Six M4 screws on a 71 mm circle hold the last reducer of a robot's wrist, and this ring lies under their heads, spreads their force and shields the reducer's body. The reducer has a flange 79 mm across; above its top face, the datum, stands a round body of 58 mm diameter, 11 mm high. A rotating tool coupling, 66 mm across, begins 20 mm above the datum and must run free. Fitters set the axis to zero by a line on this ring and one on the coupling, which then stands midway between two of the screws. The wrist is wiped clean of oil daily and should be light. Needed: 400 a year.

A plain ring does this, so it is turned from aluminium tube and parted off, which wastes little metal in the middle. 6061 is light and firm enough under the screw heads.

It is 12 mm high: 1 mm more than the reducer's body, which it hides, and 8 mm short of the coupling. The bore is 58.2 mm, a slip fit on the body that keeps the ring central. Its outside, at 82 mm, covers the reducer's flange by 1.5 mm all round.

The screw heads sink into counterbores 7.5 mm wide and 5 deep, so nothing stands out below the coupling. That leaves 7 mm under each head to spread the force, and 1.75 mm of wall outside it.

A V-groove 1 mm deep across the top face marks the zero. The upper outer edge has a 1 mm chamfer, since hands and cloths pass over it.

CAD program (CadQuery, mm):

```python
"""Nose cap."""

import cadquery as cq

MARK_DEPTH = 1  # V-grooves on the two links of an axis stand in line at its zero
CLEARANCE = {4: 4.5}
WRIST_NECK_D = 82
CAP_T = 12

J6_GEAR_BODY = 58
J6_GEAR_PCD = 71
J6_GEAR_COUNT = 6
J6_GEAR_SCREW = 4

NOSE_CAP = (
    cq.Workplane("XY")
    .circle(WRIST_NECK_D / 2)
    .circle(J6_GEAR_BODY / 2 + 0.1)
    .extrude(CAP_T)
    .faces("<Z").edges().chamfer(0.5)
    .faces(">Z").edges(cq.selectors.RadiusNthSelector(1)).chamfer(1)
    .faces(">Z").edges(cq.selectors.RadiusNthSelector(0)).chamfer(0.5)
)

# counterbores and screw holes
NOSE_CAP = (
    NOSE_CAP.faces(">Z")
    .workplane(origin=(0, 0, CAP_T))
    .polarArray(J6_GEAR_PCD / 2, 0, 360, J6_GEAR_COUNT)
    .cboreHole(CLEARANCE[J6_GEAR_SCREW], 7.5, 5)
)

# J6 zero mark
mark = (
    cq.Workplane("XZ", origin=(0, -J6_GEAR_BODY / 2 + 2, CAP_T))
    .polyline([(0, -MARK_DEPTH), (2 * MARK_DEPTH, MARK_DEPTH), (-2 * MARK_DEPTH, MARK_DEPTH)])
    .close()
    .extrude((WRIST_NECK_D - J6_GEAR_BODY) / 2 + 4)
)

result = NOSE_CAP.cut(mark)
```
